Under a spin coater's deck this bracket holds the reed switch that finds a magnet in the hood's rim, so that the spindle runs only with the hood shut. The switch is an M8×1 barrel, 36 mm long and 9 g, clamped between two nuts 13 mm across flats and 4 mm high; its face belongs 1 mm below the upper face of the 2 mm steel deck, in a 16 mm hole, and must be adjustable in height until the switch opens within 6 mm of lift. The bowl's flange lies flat on the deck above, a beam begins 50 mm in front of the barrel's axis, and a cabinet flange 8 mm to its left must be passed when the finished deck is lowered into place; we need 40 a year.

The load is only a 9 g switch and its lead, so what counts is a steady place and an easy height setting. A strip of 2 mm DC01, laser cut and folded into a Z, does this without tools.

The upper foot has a flat of 16 × 14 mm for spot welds. Screws through the deck would put heads under the bowl's flange, which must lie flat. Steel welds to the steel deck and is powder coated with it.

The shelf lies 20 mm below the deck, which leaves 16 mm above the upper nut to reach it. With the switch at its height, 13 mm of barrel stands out below the shelf. The lower nut takes 4 mm of that, so it has thread to spare.

The strip is 14 mm wide, so it passes the cabinet's flange with 1 mm to spare and still leaves 2.9 mm of metal on each side of the 8.2 mm hole. The nuts are 15 mm across their corners, so a corner that points left would pass with only 0.5 mm: turn a flat of each nut toward the flange before the deck is lowered.

CAD program (FreeCAD, mm):

```python
"""Reed bracket. It hangs under z = 0, the deck's underside; the switch stands on the z axis, and the front is toward -y."""

import FreeCAD as App
import Part
from FreeCAD import Vector

THICK = 2
REED = (8, 36)
REED_DROP = 22
REED_BRACKET_W = 14


def bend(sheet, corners, r):
    """Round the sheet's edges along x that pass through the (y, z) corners."""
    places = [Vector(0, y, z) for y, z in corners]
    edges = [e for e in sheet.Edges if any(e.CenterOfMass.isEqual(p, 1e-5) for p in places)]
    return sheet.makeFillet(r, edges)


# Folded sheet, with bends of inside radius THICK
line = [
    (-38, -THICK),
    (-20, -THICK),
    (-20, -REED_DROP),
    (9, -REED_DROP),
    (9, -REED_DROP + THICK),
    (-20 + THICK, -REED_DROP + THICK),
    (-20 + THICK, 0),
    (-38, 0),
]
points = [Vector(-REED_BRACKET_W / 2, y, z) for y, z in line]
section = Part.Face(Part.makePolygon(points + points[:1]))
bracket = section.extrude(Vector(REED_BRACKET_W, 0, 0))
bracket = bend(bracket, [line[1], line[5]], THICK)
bracket = bend(bracket, [line[2], line[6]], 2 * THICK)

hole = Part.makeCylinder((REED[0] + 0.2) / 2, THICK, Vector(0, 0, -REED_DROP))

result = bracket.cut(hole)
Part.show(result)
```
